Operators stop, isolate, reset, charge and service a mobile robot at one panel on its rear wall, over a window 504 mm wide and 82 mm high with twelve M4 nuts round it: six columns 104 mm apart, in two rows 96 mm apart, centred on the window. It carries a stop button with a 48 mm disc, a rotary isolator with a 52 × 60 mm block behind, and two push buttons, all for keyed 22.3 mm holes to IEC 60947-5-1; a 46 mm antenna for a plain 22.3 mm hole; and charger and network sockets with 26 × 31 mm flanges, 24 mm holes and two M3 screws on opposite corners, 19 × 24 mm apart. Hands, plugs and cleaning cloths touch it daily, and 100 are needed a year.

Daily handling would chip paint round the holes, so I use brushed 304, 1.5 mm thick, laser-cut flat and passivated. The holes' shapes cost nothing extra by laser.

The plate is 536 × 108 mm with 6 mm corners, and laps the window by 16 mm at the ends and 13 mm above and below. Twelve 4.5 mm holes match the nuts.

All devices sit on the centre line, measured from the middle:

- The stop button is at 0, where a hand finds it first. Its neighbours are 70 mm away, so a plug doesn't get in the way of a palm.
- The isolator is at −150 and the antenna at −220, which keeps the isolator's block clear of the antenna.
- The charger socket is at −70 and the network socket at +70.
- The push buttons are at +130 and +190, far enough apart not to be pressed together.

Switch holes have a recess 3.2 mm wide, 24.1 mm over hole and recess, so no switch turns when its nut is tightened.

The part in build123d (millimetres):

```python
"""Switch panel."""

from build123d import *

SHEET = 1.5
PANEL_W = 536
PANEL_H = 108
PANEL_PITCH = (104, 96)
BUTTON_HOLE, BUTTON_KEY = 22.3, (3.2, 24.1)  # IEC 60947-5-1 panel hole; width of its key recess, and the size over hole and recess
SOCKET_X, SOCKET_HOLE, SOCKET_SCREWS = 135, 24, ((-9.5, 12), (9.5, -12))  # D-size socket
ANTENNA_X, ISOLATOR_X, CHARGER_X, SERVICE_X, RESET_X, RELEASE_X = -220, -150, -70, 70, 130, 190
CLEAR = {3: 3.4, 4: 4.5, 5: 5.5, 6: 6.6, 8: 9}  # ISO 273 medium


def discs(plane, *groups):
    """Circles on a plane; each group is a diameter and its centres."""
    with BuildSketch(plane) as sketch:
        for d, centres in groups:
            with Locations(*centres):
                Circle(d / 2)
    return sketch.sketch


PANEL_HOLES = [((i - 2.5) * PANEL_PITCH[0], j * PANEL_PITCH[1] / 2) for i in range(6) for j in (-1, 1)]
SOCKET_HOLES, REAR_SOCKET_HOLES = ([(x + u, v) for x in xs for u, v in SOCKET_SCREWS] for xs in ((SOCKET_X, -SOCKET_X), (CHARGER_X, SERVICE_X)))


def keyed_holes(centres):
    """Holes for 22 mm switches, each with the recess that keeps its switch from turning."""
    with BuildSketch() as holes:
        with Locations(*centres):
            Circle(BUTTON_HOLE / 2)
            Rectangle(BUTTON_KEY[0], BUTTON_KEY[1] - BUTTON_HOLE / 2, align=(Align.CENTER, Align.MIN))
    return holes.sketch


def make_panel(*groups, switches=()):
    with BuildPart() as panel:
        with BuildSketch():
            RectangleRounded(PANEL_W, PANEL_H, 6)
        extrude(amount=SHEET)
        extrude(discs(Plane.XY, (CLEAR[4], PANEL_HOLES), *groups), SHEET, mode=Mode.SUBTRACT)
        if switches:
            extrude(keyed_holes([(x, 0) for x in switches]), SHEET, mode=Mode.SUBTRACT)
    return panel.part


result = make_panel((BUTTON_HOLE, [(ANTENNA_X, 0)]), (SOCKET_HOLE, [(CHARGER_X, 0), (SERVICE_X, 0)]), (CLEAR[3], REAR_SOCKET_HOLES), switches=[0, ISOLATOR_X, RESET_X, RELEASE_X])
```
